A bought generator hangs behind a rack panel. A tray holds its underside, and this part ties its top front edge to the panel.

Zero is where the panel's back meets the plane of the generator's top, in the middle of the width.

- Generator: 173 mm wide, 131 high. Two M4 threads in its top, at ±60 mm, 19 mm behind the panel.
- Panel: two 4.5 mm holes at ±85 mm, 10 mm up. Their M4 screws go in from the front, when nobody can hold a nut behind.
- The next rack unit begins 23 mm up.
- Worst load: someone holds the unit out by its front handles alone. The generator weighs 10.9 kg with its middle 190 mm back, so its top pulls away from the panel with 107 x 190 / 131 = 155 N.
- Dry, inside the cabinet, out of sight.
- One per machine, 20 machines a year.

Two faces at right angles, each with two screws, call for a folded angle. It is laser cut from 1.5 mm aluminium 5052, bent once and left bare.

One leg lies on the generator and runs 29 mm back, which puts 10 mm of sheet behind its screws. The other stands 19 mm up against the panel and ends 4 mm below the next unit. The width of 192 mm leaves 11 mm beyond the outer holes.

The panel's screws need a fixed thread, but 1.5 mm of sheet holds only two turns of M4. The upright leg therefore has 5.4 mm holes for pressed-in nuts. At 10 mm up, a nut 7.9 mm across clears the inside of the bend by 3 mm.

A pull of 155 N acts some 9 mm below those holes. Spread over the width between and beside them it gives 155 x 9.25 / (181 x 1.5²/6) = 21 MPa. Close to the two nuts it will be higher, but the alloy yields at about 190 MPa.

The model, in build123d:

```python
"""Generator angle.

The origin is the middle of the panel's front face: x runs across, y up and z to the front.
So BACK points up here and UP to the front, and the brief's zero lies at (0, 65.5, -3).
"""

from build123d import *

RIGHT, LEFT, BACK, FRONT, UP, DOWN = (1, 0, 0), (-1, 0, 0), (0, 1, 0), (0, -1, 0), (0, 0, 1), (0, 0, -1)
ADD, CUT = Mode.ADD, Mode.SUBTRACT
CLEAR = {3: 3.4, 4: 4.5, 5: 5.5, 6: 6.6}
CLINCH_HOLE = {3: 4.2, 4: 5.4, 5: 6.4}


def spot(x, y, z, way=UP, turn=0):
    tilt = {UP: (0, 0, 0), DOWN: (180, 0, 0), RIGHT: (0, 90, 0), LEFT: (0, -90, 0), FRONT: (90, 0, 0), BACK: (-90, 0, 0)}
    return Location((x, y, z), tilt[way]) * Rot(0, 0, turn)


def pair(half, middle=0):
    return (middle - half, middle + half)


def grid(xs, ys, zs, way=UP, turn=0):
    xs, ys, zs = (v if isinstance(v, (tuple, list)) else [v] for v in (xs, ys, zs))
    return [spot(x, y, z, way, turn) for x in xs for y in ys for z in zs]


def sunk(places, depth):
    return [place * Pos(0, 0, -depth) for place in places]


THIN = 1.5
CORNER_GAP = 0.4
RACK_T = 3
GENERATOR_H = 131
ANGLE_FACE_SCREWS = grid(pair(85), 75.5, 0)
GENERATOR_TOP_SCREWS = grid(pair(60), GENERATOR_H / 2 + THIN, -22, BACK)
HANGING = (Align.CENTER, Align.CENTER, Align.MAX)


def block(xs, ys, zs, mode=ADD):
    with Locations((sum(xs) / 2, sum(ys) / 2, sum(zs) / 2)):
        Box(*(abs(b - a) for a, b in (xs, ys, zs)), mode=mode)


def drill(places, across, depth):
    with Locations(*places):
        Cylinder(across / 2, depth, align=HANGING, mode=CUT)


def flange(start, end, out, inward, leg, t, angle=90, ears=(0, 0)):
    """A bend and its straight leg. It begins on the sheet's outer face from start to end, runs on along out and turns inward.
    Ears widen the leg at its two ends to close a corner."""
    start, end, out, inward = Vector(start), Vector(end), Vector(out), Vector(inward)
    along, plane = (end - start).normalized(), Plane(start, out, out.cross(inward))
    outer, inner = ([Vector(0, 2 * t) + Vector(polar(r, a - 90)) for a in (0, angle / 2, angle)] for r in (2 * t, t))
    reach = Vector(polar(leg, angle))
    with BuildSketch(plane) as bend:
        with BuildLine():
            ThreePointArc(*outer)
            Line(outer[2], inner[2])
            ThreePointArc(*inner[::-1])
            Line(inner[0], outer[0])
        make_face()
    extrude(bend.sketch, (end - start).length, dir=along)
    with BuildSketch(Plane(start - along * ears[0], plane.x_dir, plane.z_dir)) as straight:
        Polygon(outer[2], outer[2] + reach, inner[2] + reach, inner[2], align=None)
    extrude(straight.sketch, (end - start).length + sum(ears), dir=along)


def folded(xs, ys, zs, inward, t, flanges):
    """A sheet whose outer face lies at the one single value of xs, ys, zs, with flanges {side: height}; all sizes are outside."""
    spans = [list(v) if isinstance(v, tuple) else [v, v] for v in (xs, ys, zs)]
    sides = {([abs(c) for c in side].index(1), int(sum(side) > 0)): side for side in flanges}
    through = [abs(c) for c in inward].index(1)
    for axis, end in sides:
        spans[axis][end] += -2 * t if end else 2 * t
    block(*[(a, b + t * c) for (a, b), c in zip(spans, inward)])
    for (axis, end), side in sides.items():
        across = 3 - axis - through
        ends = [[span[end if k == axis else which] for k, span in enumerate(spans)] for which in (0, 1)]
        ears = [(2 * t if axis < across else t - CORNER_GAP) * ((across, which) in sides) for which in (0, 1)]
        flange(*ends, side, inward, flanges[side] - 2 * t, t, ears=ears)


with BuildPart() as angle:
    folded(pair(96), GENERATOR_H / 2, (-32, -RACK_T), BACK, THIN, {UP: 19})
    drill(sunk(ANGLE_FACE_SCREWS, RACK_T), CLINCH_HOLE[4], THIN)
    drill(GENERATOR_TOP_SCREWS, CLEAR[4], THIN)

result = angle.part
```
